- Sets the independent over-temperature stop of a laboratory chiller. It should be adjustable with a screwdriver only, and be pressed with a fingertip to reset the stop.
- Datum: outer face of the control panel's film, on the spindle's axis.
- Spindle: 6 mm across with a flat 1.6 mm from the axis, ending 11 mm from the film. It turns 216° and moves 0.7 mm inward for the reset. The dial must stay on it without slip.
- Thermostat bush: M10, ending 5 mm from the film; the dial must not touch it when pressed.
- Guard round the dial: bore 12 mm, opening to 12.3 mm at its front edge, 14 mm from the film. The dial may not stand out of it.
- Scale: seven ticks 36° apart, over 216°, anticlockwise from the right, for 0 to 120 °C. At the first tick's end of travel, the spindle's flat faces 65° clockwise of that tick. The dial should show the setting.
- Production: 1,500 a year.

Since the dial may be turned only with a tool, it has a screwdriver slot, 7.5 × 1.2 mm and 1.2 mm deep, and no grip. The slot is set 65° from the spindle's flat, so it lines up with the first and last ticks at the ends of travel. With two ends alike, the first two ticks could be mistaken for the last two, a misreading by 100 °C. So from the slot's end that lies 65° anticlockwise of the flat, seen from the front, a groove 1.2 mm wide and 0.6 mm deep runs out to the rim, as a pointer. It is half as deep as the slot, whose end still stops the screwdriver's blade.

It is moulded in red ABS, easy to find inside the guard. At 8 mm long it lies level with the guard's edge and starts 6 mm from the film. Pressed in by 0.7 mm, it still clears the bush by 0.3 mm. The 11.4 mm head has about 0.4 mm round it.

The boss has a D-shaped socket, 5 mm deep and 0.09 mm tighter than the spindle. A 1 mm slit lets it open as it is pushed on, and a spring-steel ring round the 8.6 mm boss then closes it. ABS alone would slowly relax its grip.

Boss and head both taper away from the shoulder between them, where the tool parts.

CAD program (CadQuery, mm):

```python
"""Dial. z = 0 is the boss's open end, 6 mm in front of the film; +z points to the front, +x to the spindle's flat."""

import math
import cadquery as cq

GRIP = 0.09
DIAL_D = 11.4
DIAL_L = 8
SPINDLE_D = 6
SPINDLE_FLAT = 1.6
DIAL_SET = 65
BOSS_D = 8.6
BOSS_L = 5


def turned(profile):
    """Revolves a run of (diameter, z), closed along the axis."""
    points = [(0, profile[0][1]), *[(d / 2, z) for d, z in profile if d], (0, profile[-1][1])]
    return cq.Workplane("XZ").polyline(points).close().revolve(360, (0, 0, 0), (0, 1, 0))


def flatted(d, flat, z0, z1):
    """A round with one flat toward +x."""
    half = math.sqrt((d / 2) ** 2 - flat**2)
    return (
        cq.Workplane("XY", origin=(0, 0, z0))
        .moveTo(flat, half)
        .threePointArc((-d / 2, 0), (flat, -half))
        .close()
        .extrude(z1 - z0)
    )


part = turned([(BOSS_D - 0.1, 0), (BOSS_D, BOSS_L), (DIAL_D, BOSS_L), (DIAL_D - 0.2, DIAL_L)])
part = part.edges(">Z").fillet(0.6)
part = part.cut(flatted(SPINDLE_D - GRIP, SPINDLE_FLAT - GRIP / 2, 0, BOSS_L))

pocket = (
    cq.Workplane("XY", origin=(0, 0, DIAL_L - 1.2))
    .transformed(rotate=(0, 0, DIAL_SET))
    .rect(7.5, 1.2)
    .extrude(1.2)
)
part = part.cut(pocket)

pointer = (
    cq.Workplane("XY", origin=(0, 0, DIAL_L - 0.6))
    .transformed(rotate=(0, 0, DIAL_SET))
    .center(DIAL_D / 4, 0)
    .rect(DIAL_D / 2, 1.2)
    .extrude(0.6)
)
part = part.cut(pointer)  # from one end of the slot to the rim, so that the ends can't be confused

slit = cq.Workplane("XY").rect(1, DIAL_D).extrude(BOSS_L)
part = part.cut(slit)  # a steel ring shuts the slit boss on the spindle

result = part
```
